First reduction wheel behind the motor of a small servo. Heights are from the underside of the wheel, in mm.

- The motor's pinion has 10 teeth, module 0.3, pressure angle 20 degrees, shift +0.4. Its axis is 9.15 away and its teeth run from z -0.85 to 1.15.
- The reduction should be about 5:1.
- A steel pinion on the same axis presses in from above by a knurled hub, 2.96 over the crests and 1.0 long.
- A fixed bush ends 0.1 below the wheel, and the next wheel turns from z 1.5 up.
- Fixed walls of the case stand 8.1 from the axis on both sides.
- Torque is 0.044 N m at stall; speed is about 3,300 rpm unloaded. The train is greased.
- We need 100,000 a year at low cost.

Centres of 9.15 mm at module 0.3 leave 51 teeth beside a ten-tooth pinion, which is 5.1:1. The pinion's shift of +0.4 is matched by -0.4 here, so the centre distance stays standard and the wheel is 15.66 mm across. That leaves about 0.3 mm to the case walls.

The load is small: 0.044 / 0.00765 = 5.8 N. On a 1.0 mm face the roots see roughly 55 MPa, so brass C360 is ample, and it cuts fast. The same 1.0 mm matches the hub's length and stays clear of the wheel above.

The blank is turned from bar and its bore reamed to 2.9 mm, 0.06 mm under the knurl's crests, so the hub grips without glue. Hobbing on that bore keeps the teeth concentric at the train's second-highest speed. Both mouths of the bore are broken by 0.15 mm to start the press.

CAD program (CadQuery, mm):

```python
"""Wheel 1."""

import math
import cadquery as cq

WHEEL_1 = (0.3, 51, -0.4)
PRESSURE_ANGLE = 20
BACKLASH = 0.02
WHEEL_1_T = 1.0
HUB_1_D = 2.9
BREAK = 0.15


def tip_d(gear):
    module, teeth, shift = gear
    return module * (teeth + 2 + 2 * shift)


def toothed(gear, backlash=BACKLASH):
    """Involute outline with a tooth on +x."""
    module, teeth, shift = gear
    alpha = math.radians(PRESSURE_ANGLE)
    pitch_r, tip_r = module * teeth / 2, tip_d(gear) / 2
    base_r, root_r = pitch_r * math.cos(alpha), tip_r - 2.25 * module
    thickness = module * (math.pi / 2 + 2 * shift * math.tan(alpha)) - backlash
    radii = [base_r + (tip_r - base_r) * (k / 4) ** 1.5 for k in range(5)]

    def half_angle(r):
        roll = math.acos(min(base_r / r, 1))
        return thickness / (2 * pitch_r) + math.tan(alpha) - alpha - math.tan(roll) + roll

    def polar(r, angle):
        return r * math.cos(angle), r * math.sin(angle)

    step, foot = 2 * math.pi / teeth, half_angle(base_r)
    outline = cq.Workplane("XY").moveTo(*polar(root_r, -foot))
    for middle in (k * step for k in range(teeth)):
        rising, falling = ([polar(r, middle + side * half_angle(r)) for r in radii] for side in (-1, 1))
        outline = (
            outline.lineTo(*rising[0])
            .spline(rising[1:], includeCurrent=True)
            .threePointArc(polar(tip_r, middle), falling[-1])
            .spline(falling[-2::-1], includeCurrent=True)
            .lineTo(*polar(root_r, middle + foot))
            .threePointArc(polar(root_r, middle + step / 2), polar(root_r, middle + step - foot))
        )
    return outline.close()


gear = WHEEL_1
thickness = WHEEL_1_T
bore = HUB_1_D

# A bore with both mouths broken.
result = (
    toothed(gear)
    .extrude(thickness)
    .faces(">Z")
    .workplane(origin=(0, 0, 0))
    .hole(bore)
    .edges(cq.selectors.RadiusNthSelector(0))
    .chamfer(BREAK)
)
```
